Requirements for a spring that holds a hinged cleaning arm against the pile of a pet hair roller's drum:

- It sits on the arm's 3.4 mm hinge pin, but must first pass a tooth that makes the pin 4.0 mm across. There is 6.5 mm of length between a shoulder and a prong.
- From the hinge axis, the body's wall is 3.5 mm outboard at a point 7 mm toward the cloth. The spring may bear there, on the shoulder's side of the coil.
- The arm's curved back can be reached 10 to 14 mm toward the cloth, nearly in line with the axis.
- The arm should press with 1 to 2 N, at 16 mm from the hinge.
- The arm moves 2.5 degrees inward and 9.7 degrees outward from rest.
- Water reaches it. Yearly need: 600,000.

The roller can't clean itself if this force fades as the pile wears.

The force should hardly change over the arm's travel, which asks for a soft spring wound far. A torsion coil on the pin does that in little room; water makes it stainless spring wire.

The wire is 0.7 mm on a mean diameter of 4.8 mm, so the 4.1 mm bore just passes the tooth. About 6.5 turns at 0.75 mm pitch take 5.6 mm of the 6.5.

Wound 65 degrees at rest, it gives 193,000 × 0.24 × 1.134 / (64 × 4.8 × 6.55) = 26 N mm, or 1.6 N at 16 mm. Swinging 2.5 degrees inward costs only 4 % of that. At full lift it reaches 30 N mm, a nominal 890 MPa.

The program draws the spring wound, as it lies at rest. Coiled to that shape, it would not press at all. It must be coiled with the arm leg 65 degrees further back, toward the drum: 6.36 turns on a mean diameter of 4.94 mm, which wind up to the 6.55 turns on 4.8 mm that are drawn.

The wall leg ends in a toe, bent parallel to the pin, which lies along the wall instead of digging in with its tip. The other leg has a 35 degree crook, to lie on the arm's curved back.

The part in FreeCAD (millimetres):

```python
"""Arm spring, drawn as it lies at rest in the roller, already wound 65 degrees; this is not its free shape."""

import math

import FreeCAD as App
import Part
from FreeCAD import Vector

WIRE = 0.7
COIL_R = 2.4
COIL_PITCH = 0.75
COIL_TURNS = 6
ARM_LEG, ARM_LEG_ANGLE, CROOK, CROOK_ANGLE, WALL_LEG, WALL_LEG_ANGLE, TOE, KNEE_R = 9, 21.8, 4, 35, 6, 5.6, 4, 1.4
ARM_TURNS = COIL_TURNS + (180 + ARM_LEG_ANGLE - WALL_LEG_ANGLE) / 360


def polar(length, angle):
    return Vector(length * math.cos(math.radians(angle)), length * math.sin(math.radians(angle)), 0)


def arm_spring_path():
    """Toe, wall leg, coil about z, and arm leg, whose crook lies on the arm's back."""
    heading = 360 * ARM_TURNS + 90
    toe_end = Vector(COIL_R, -WALL_LEG - KNEE_R, -TOE - KNEE_R)
    toe_knee = Vector(COIL_R, -WALL_LEG - KNEE_R, -KNEE_R)
    knee_mid = Vector(COIL_R, -WALL_LEG - KNEE_R * math.sqrt(0.5), -KNEE_R + KNEE_R * math.sqrt(0.5))
    wall_knee = Vector(COIL_R, -WALL_LEG, 0)
    wall_leg = [
        Part.makeLine(toe_end, toe_knee),
        Part.Arc(toe_knee, knee_mid, wall_knee).toShape(),
        Part.makeLine(wall_knee, Vector(COIL_R, 0, 0)),
    ]
    coil = Part.makeHelix(COIL_PITCH, COIL_PITCH * ARM_TURNS, COIL_R)

    coil_end = coil.Vertexes[-1].Point
    arm_knee = coil_end + polar(ARM_LEG, heading)
    crook_mid = arm_knee + polar(2 * KNEE_R * math.sin(math.radians(CROOK_ANGLE / 4)), heading - CROOK_ANGLE / 4)
    crook_knee = arm_knee + polar(2 * KNEE_R * math.sin(math.radians(CROOK_ANGLE / 2)), heading - CROOK_ANGLE / 2)
    arm_leg = [
        Part.makeLine(coil_end, arm_knee),
        Part.Arc(arm_knee, crook_mid, crook_knee).toShape(),
        Part.makeLine(crook_knee, crook_knee + polar(CROOK, heading - CROOK_ANGLE)),
    ]
    return Part.Wire(wall_leg + coil.Edges + arm_leg)


path = arm_spring_path()

profile = Part.Wire(
    Part.makeCircle(WIRE / 2, Vector(COIL_R, -WALL_LEG - KNEE_R, -TOE - KNEE_R), Vector(0, 0, 1))
)
result = path.makePipeShell([profile], True, False)
Part.show(result)
```
